This body carries the upper wheel of a rolling tool in a press turret. Heights start at the holder's lower face; x follows the axle.

- Turret: bore 47.82 to 47.85 mm; 6.35 mm key at +x, 4 mm in, up to height 55. Lifters hold a 58 mm flange at 106.
- Cap: meets the body at 8.5, the axle's height; 44.02 mm recess up to 9.9. M3 screws at x ±15, y ±10; 2 mm spring pin at 13.2, −14.8.
- Wheel: 31.4 across, 19 wide, between 1 mm washers whose tangs reach height 26 at y 8.5. Bearing cups, 12 mm, at x 9.9 to 17.9 each side.
- Plunger: 31.7 mm, foot at 50, travels 5 down. Its 4 mm key, at 100.5, reaches radius 18.35.
- Support: sits at 112.5; spigot 8 deep, O-ring 32.4 across, 4 down.

Oil seeps past the plunger and must reach the wheel. Load 4 kN up, 1 kN sideways, 6.8 kN in overload. Yearly need: 300.

The body has to slide in the turret and guide a plunger on one axis, and carry bearings on another, square across it. I turn it from 42CrMo4, mill and tap it soft, harden it to 50 HRC and grind the working faces.

It ends at the axle's height in a 44 mm nose, so the bearings lie in half-round seats and the load pushes them into solid steel. The pocket is 21.2 mm wide: wheel, two washers and 0.2 mm of end play. A 20 mm web separates it from the bore's floor at 45, which stops the plunger after 5 mm.

Two 3.2 mm ways run from that floor down the pocket's walls. They feed the washers, take their tangs and vent the bore. The 31.75 mm bore opens with a 20 degree lead to 32.9 mm, wider than the O-ring, which then snaps into a groove 0.2 mm deep. The slot for the plunger's key is open at the top, so the plunger drops in. Reliefs beside the ground shoulders give the grinding wheel room to run out.

The model, in CadQuery:

```python
"""Guide."""

import math
import cadquery as cq

WHEEL_W = 19
BEARING_L = 8
CUP_GAP = 0.4  # between wheel and cup, so that a worn washer puts no thrust on the cup
WASHER_T = 1
END_PLAY = 0.2
CAP_T = 10
EDGE = 0.2
NOSE_D = 44
NOSE_EDGE = 0.3
SEAT_D = 11.98
MOUTH_D = 11  # the cross bore outside the seats; its step is the cups' shoulder
ROOT_R = 0.5  # at the roots of pocket and keyway, against cracks
POCKET_W, POCKET_R = WHEEL_W + 2 * WASHER_T + END_PLAY, 3
SCREW_D = 3
SCREW_PITCH = 0.5
SCREW_X = 30
CAP_SCREW_Y = 20
PIN_L = 10
PIN_ROOM = 1
DOWEL_D = 2
DOWEL_OUT = 3
DOWEL_AT = (13.2, -14.8)
POCKET_DEPTH = 16.5  # from the axle
WAY_D, WAY_Y = 3.2, 8.5  # an oil way runs down each side wall of the pocket, behind the washer
GUIDE_D = 47.8  # slides in the thick turret B station's bore, which is 0.02 to 0.05 larger
UPPER_AXLE_Z, WINDOW_L = 8.5, 36
TAP_DEPTH = 8
TAP_DRILL_DEPTH = 10
KEYWAY_W, KEYWAY_DEPTH, KEYWAY_Z = 6.4, 4.4, 55  # for a 1/4 inch turret key that stands 4 in at most
KEYWAY_SINK_D, KEYWAY_EDGE_W, FLARE_W, FLARE_L = 8.2, 7.4, 8.5, 2.5
GROOVE_ZS, GROOVE_R, GROOVE_DEPTH = (28.5, 63.5), 2, 0.6  # oil grooves
LINE_Z, LINE_DEPTH = 18, 0.1  # fine scribed ring
FLANGE_D, FLANGE_Z, GUIDE_TOP, CHAMFER = 58, 106, 112.5, 0.5
RELIEF_W, RELIEF_DEPTH = 2.5, 0.35
BORE_D, FLOOR_Z = 31.75, 45  # B station punch bore
LEAD_L, LEAD_ANGLE = 1.6, 20  # lead-in for the O-ring
CATCH_W, CATCH_FLOOR, CATCH_DEPTH = 3.5, 1.5, 0.2  # ramped groove that the O-ring snaps into
KEY_SLOT_W, KEY_SLOT_Z = 4.2, 93
EASE_D, EASE_X, EASE_L = 12, 10.6, 7  # a scallop takes the slot's edges off where the O-ring passes
OIL_D = 3  # oil hole from the bore to the keyway
PISTON_D = 31.7
KEY_OUT = 2.5
ORING_DOWN = 4
DOWEL_IN = PIN_L - DOWEL_OUT
CUP_AT = WHEEL_W / 2 + CUP_GAP
SEAT_L = 2 * (CUP_AT + BEARING_L)
LEAD_D = BORE_D + 2 * LEAD_L * math.tan(math.radians(LEAD_ANGLE))
KEYWAY_FLOOR = GUIDE_D / 2 - KEYWAY_DEPTH
KEY_TIP = PISTON_D / 2 + KEY_OUT


def body_rooms(length, way_depth):
    """What the guide loses to its wheel, from the joint with the cap: pocket, half seats, oil ways and dowel hole."""
    pocket = (
        cq.Workplane("XY")
        .rect(POCKET_W, length)
        .extrude(POCKET_DEPTH)
        .edges("|Z")
        .fillet(POCKET_R)
        .faces(">Z")
        .edges()
        .fillet(ROOT_R)
    )
    seats = cq.Workplane("YZ").circle(SEAT_D / 2).extrude(SEAT_L / 2, both=True)
    mouths = cq.Workplane("YZ").circle(MOUTH_D / 2).extrude(NOSE_D, both=True)
    ways = (
        cq.Workplane("XY")
        .pushPoints([(-POCKET_W / 2, WAY_Y), (POCKET_W / 2, WAY_Y)])
        .circle(WAY_D / 2)
        .extrude(way_depth)
    )
    dowel = cq.Workplane("XY").moveTo(*DOWEL_AT).circle(DOWEL_D / 2).extrude(DOWEL_IN + PIN_ROOM)
    return pocket.union(seats).union(mouths).union(ways).union(dowel)


def keyway(width):
    """The keyway's room; its mouth is flared, and runs out past the cap's face."""
    mouth = FLARE_W - width / 2
    return (
        cq.Workplane("YZ")
        .workplane(offset=KEYWAY_FLOOR)
        .moveTo(-mouth, -FLARE_L)
        .lineTo(mouth, -FLARE_L)
        .lineTo(width / 2, FLARE_L)
        .lineTo(width / 2, KEYWAY_Z)
        .threePointArc((0, KEYWAY_Z + width / 2), (-width / 2, KEYWAY_Z))
        .lineTo(-width / 2, FLARE_L)
        .close()
        .extrude(KEYWAY_DEPTH + 1)
        .faces("<X")
        .edges()
        .fillet(ROOT_R)
    )


# The oil ways come from the bore's floor, and vent it too
rooms = body_rooms(WINDOW_L, FLOOR_Z - UPPER_AXLE_Z).translate((0, 0, UPPER_AXLE_Z))
slot, r = keyway(KEYWAY_W), GUIDE_D / 2

nose = (
    cq.Workplane("XY", origin=(0, 0, UPPER_AXLE_Z))
    .circle(NOSE_D / 2)
    .extrude(CAP_T - UPPER_AXLE_Z)
    .faces("<Z")
    .edges()
    .chamfer(NOSE_EDGE)
)
body = (
    cq.Workplane("XY", origin=(0, 0, CAP_T))
    .circle(r)
    .extrude(FLANGE_Z - CAP_T)
    .faces("<Z")
    .edges()
    .chamfer(EDGE)
)
flange = (
    cq.Workplane("XY", origin=(0, 0, FLANGE_Z))
    .circle(FLANGE_D / 2)
    .extrude(GUIDE_TOP - FLANGE_Z)
    .edges("%CIRCLE")
    .chamfer(CHAMFER)
)
bore = (
    cq.Workplane("XZ")
    .polyline([
        (0, FLOOR_Z),
        (BORE_D / 2, FLOOR_Z),
        (BORE_D / 2, GUIDE_TOP - LEAD_L),
        (LEAD_D / 2, GUIDE_TOP),
        (0, GUIDE_TOP),
    ])
    .close()
    .revolve(360, (0, 0, 0), (0, 1, 0))
)
guide = nose.union(body).union(flange).cut(bore)

grooves = (
    cq.Workplane("XZ")
    .pushPoints([(r - GROOVE_DEPTH + GROOVE_R, z) for z in GROOVE_ZS])
    .circle(GROOVE_R)
    .revolve(360, (0, 0, 0), (0, 1, 0))
)
line_h = 2 * LINE_DEPTH * math.tan(math.radians(30))
line = (
    cq.Workplane("XZ")
    .polyline([
        (r - LINE_DEPTH, LINE_Z),
        (r + LINE_DEPTH, LINE_Z - line_h),
        (r + LINE_DEPTH, LINE_Z + line_h),
    ])
    .close()
    .revolve(360, (0, 0, 0), (0, 1, 0))
)
reliefs = (  # grinding reliefs
    cq.Workplane("XZ")
    .pushPoints([(r, FLANGE_Z - RELIEF_W / 2), (BORE_D / 2, FLOOR_Z + RELIEF_W / 2)])
    .rect(2 * RELIEF_DEPTH, RELIEF_W)
    .revolve(360, (0, 0, 0), (0, 1, 0))
)
catch_z = GUIDE_TOP - ORING_DOWN
catch = (  # catches the O-ring
    cq.Workplane("XZ")
    .polyline([
        (BORE_D / 2, catch_z - CATCH_W / 2),
        (BORE_D / 2 + CATCH_DEPTH, catch_z - CATCH_FLOOR / 2),
        (BORE_D / 2 + CATCH_DEPTH, catch_z + CATCH_FLOOR / 2),
        (BORE_D / 2, catch_z + CATCH_W / 2),
    ])
    .close()
    .revolve(360, (0, 0, 0), (0, 1, 0))
)
guide = guide.cut(grooves).cut(line).cut(reliefs).cut(catch)

guide = (
    guide.faces("<Z")
    .workplane(origin=(0, 0, 0))
    .rarray(SCREW_X, CAP_SCREW_Y, 2, 2)
    .cboreHole(SCREW_D - SCREW_PITCH, SCREW_D, TAP_DEPTH, TAP_DRILL_DEPTH)
)
guide = guide.cut(rooms).cut(slot)

# the keyway's chamfered edges
guide = guide.cut(cq.Workplane("XY", origin=(r, 0, 0)).polygon(4, KEYWAY_EDGE_W).extrude(KEYWAY_Z))

# its countersunk end, with an oil hole
guide = guide.copyWorkplane(cq.Workplane("YZ", origin=(r, 0, KEYWAY_Z))).cskHole(
    OIL_D, KEYWAY_SINK_D, 90, r - BORE_D / 2 + 1
)

# slot for the plunger's key
key_slot = (
    cq.Workplane("XY", origin=(BORE_D / 2, 0, KEY_SLOT_Z))
    .slot2D(2 * (KEY_TIP - BORE_D / 2) + KEY_SLOT_W, KEY_SLOT_W)
    .extrude(GUIDE_TOP - KEY_SLOT_Z)
)
ease = cq.Workplane("XY", origin=(EASE_X, 0, GUIDE_TOP - EASE_L)).circle(EASE_D / 2).extrude(EASE_L)
guide = guide.cut(key_slot).cut(ease)

result = guide
```
